We need the part that backs up the upper contact of a 27 kV drop-out fuse cutout, 20,000 a year. Datum: the M8 arm bolt's axis in the arm's upper face; x outward, z up.

- It lies on the arm, which is 26 mm wide and ends at x = 22.
- The arm bolt is a carriage bolt, put in from above; its square neck may be 8.58 mm across.
- A copper contact, 26 x 2 mm, lies on top of it, straight against the terminal. From x = 38 it slopes down through the part at 37°; it is threaded in at assembly.
- Contact and terminal share a 6.2 mm rivet hole at x = 20. The arm has an 11.2 mm keyway below it.
- A coil spring, 26.5 mm outside and 21.5 inside, pushes up at x = 106.9 with 99 N, or 113 N while the contact is lifted.
- A loose 4 mm rivet at x = 88 hangs from the part and catches the open contact.

Stay within 30 mm of the centreline and above z = -26. It stands in rain and salt air.

The spring pushes up 85 mm beyond the arm's end, so the hood is a channel, blanked and bent from 3 mm mild steel and hot-dip galvanised. A flat plate would keep only 21 x 3 mm beside the window and see 113 x 77 / 31.5 = 276 MPa, above the steel's 235. With sides 24 mm deep, the same place sees about 12 MPa.

The window, 20 x 27 mm, lets the contact lie on top against the terminal, so current need not cross the steel. Its length leaves room to thread the bent contact in.

A seat embossed 2 mm downward, 21 mm across at its root, centres the spring. The channel is 42 mm wide inside, which clears the spring, and ends 6 mm beyond it. A rivet at x = 20 joins hood, contact and terminal; its head in the arm's keyway keeps the hood from turning. The bolt hole and this rivet's hole are 0.2 mm larger, to allow for zinc.

CAD program (build123d, mm):

```python
"""Hood. The origin is on the arm bolt's axis in the sheet's middle plane, 1.5 above the arm's upper face."""

from build123d import *

BOLT_X = 73
NECK_HOLE = 9
ZINC = 0.2  # added to close holes that are galvanised
TUBE_X = 182
REACH = TUBE_X - BOLT_X
SEAT_D = 17
SEAT_H = 2
CROWN_D = 12.6
SEAT_X = REACH - (SEAT_D - CROWN_D) / 2 + 0.1  # the coil spring's axis
CONTACT_W = 26
SAG_X = 88
SAG_HOLE = 4.5
HOOD_T, HOOD_W, HOOD_H, HOOD_REAR, HOOD_FRONT, HOOD_CHAMFER = 3, 48, 24, -20, 126, 10
WINDOW_X, WINDOW_L, WINDOW_W = 30, 20, CONTACT_W + 1  # the contact comes up through the hood and lies against the terminal
WINDOW = [(WINDOW_X + along * WINDOW_L, side * WINDOW_W / 2, 0.5) for along, side in ((0, -1), (1, -1), (1, 1), (0, 1))]
HOOD_SECTION = [(side * (HOOD_W - HOOD_T) / 2, down * (HOOD_T / 2 - HOOD_H)) for side, down in ((-1, 1), (-1, 0), (1, 0), (1, 1))]
HEAD_RIVET_X = 20
HEAD_RIVET_HOLE = 6.2
ON = (Align.CENTER, Align.CENTER, Align.MIN)


def outline(corners):
    """A polygon with rounded corners."""
    face = Face(Wire.make_polygon([corner[:2] for corner in corners]))
    for x, y, radius in (corner for corner in corners if len(corner) == 3):
        face = face.fillet_2d(radius, [face.vertices().sort_by_distance((x, y, 0))[0]])
    return face


def bent_strip(path, thickness, radius, width):
    """A strip along a path in XZ, with this inner radius at its bends."""
    with BuildPart() as strip:
        with BuildSketch(Plane.XZ):
            with BuildLine():
                FilletPolyline(path, radius=radius + thickness / 2)
            trace(line_width=thickness)
        extrude(amount=width / 2, both=True)
    return strip.part


def emboss(thickness):
    """Raises a round seat from sheet whose middle plane is the current place."""
    for level, mode in ((thickness / 2, Mode.ADD), (-thickness / 2, Mode.SUBTRACT)):
        with Locations((0, 0, level)):
            Cone(SEAT_D / 2 + SEAT_H, SEAT_D / 2, SEAT_H, align=ON, mode=mode)


with BuildPart() as hood:
    with Locations(Pos((HOOD_REAR + HOOD_FRONT) / 2, 0) * Rot(0, 0, 90)):
        add(bent_strip(HOOD_SECTION, HOOD_T, HOOD_T, HOOD_FRONT - HOOD_REAR))
    chamfer(hood.edges().filter_by(Axis.Y).group_by(Axis.Z)[0].group_by(Axis.X)[0], HOOD_CHAMFER)
    with Locations(Pos(SEAT_X, 0) * Rot(180, 0, 0)):
        emboss(HOOD_T)
    with BuildSketch():
        Rectangle(NECK_HOLE + ZINC, NECK_HOLE + ZINC)
        add(outline(WINDOW))
    extrude(amount=HOOD_T / 2, both=True, mode=Mode.SUBTRACT)
    with Locations((SAG_X, 0)):
        Hole(SAG_HOLE / 2)
    with Locations((HEAD_RIVET_X, 0)):
        Hole((HEAD_RIVET_HOLE + ZINC) / 2)

result = hood.part
```
